Between two lift-up doors of a machine cabin, a post must carry one end of a roof rafter. It stands on a steel rail 50.8 mm wide, flush with that rail's outer face. The rafter's end piece, a 25.4 mm square bar, is welded to the post's inner face with its centre 668 mm above the rail. The doors leave a gap of 35 mm along the cabin, and they must swing past freely. The roof puts about 500 N on the post, and someone pulling at a door may push its top sideways, across the cabin, with 300 N. Each cabin has two, which makes 20 a year.

The gap between the doors limits the width, while the sideways push calls for depth. A 25.4 x 50.8 mm tube, set with its long side across the cabin, answers both and leaves 9.6 mm of the gap to share between the two doors.

The push of 300 N at 668 mm makes 200 N m at the foot. With 3.2 mm walls and rounded corners the section modulus is 5.1 cm³, so the stress is 39 MPa. The roof's weight adds only about 1 MPa of plain compression, but it hangs on the inner face, 25.4 mm off the post's centre, and that makes another 13 N m, or 2.5 MPa. Together they come to about 43 MPa, far below the 235 MPa at which the steel yields.

The post is S235 like its neighbours and is welded at both ends. It is sawn square at the foot and mitred at 45° at the top, with no drilling. The inner face is the tall one, 700 mm against 650 mm outside, so the whole end of the rafter bar, which reaches 681 mm, has steel behind it for its weld.

The part in FreeCAD (millimetres):

```python
"""Middle post."""

import math
import FreeCAD as App
import Part
from FreeCAD import Vector

INCH = 25.4
TUBE = INCH
POST = 2 * INCH
STOUT_WALL = 3.2
POST_Z = (100, 1675)
SILL_TOP = 1000


def along_x(width, height, radius, span):
    low, high = span
    bar = Part.makeBox(high - low, width, height, Vector(low, -width / 2, -height / 2))
    return bar.makeFillet(radius, [e for e in bar.Edges if e.BoundBox.XLength > 1])


def tube(span, width, height, wall):
    """Rectangular tube along x."""
    outside = along_x(width, height, 1.5 * wall, span)
    inside = along_x(width - 2 * wall, height - 2 * wall, 0.5 * wall, span)
    return outside.cut(inside)


def mitre(shape, x, degrees):
    """Saws off the end through x, leaning toward +x at the top."""
    lean = POST * math.tan(math.radians(degrees))
    waste = Part.Face(Part.makePolygon([
        Vector(x - lean, -TUBE, -POST),
        Vector(x + 2 * POST, -TUBE, -POST),
        Vector(x + 2 * POST, -TUBE, POST),
        Vector(x + lean, -TUBE, POST),
        Vector(x - lean, -TUBE, -POST),
    ])).extrude(Vector(0, 2 * TUBE, 0))
    return shape.cut(waste)


def post(foot):
    """An upright whose x is the height above the floor and whose z points into the cabin."""
    upright = tube((foot, POST_Z[1] + POST), TUBE, POST, STOUT_WALL)
    return mitre(upright, POST_Z[1], 45)


result = post(SILL_TOP)
Part.show(result)
```
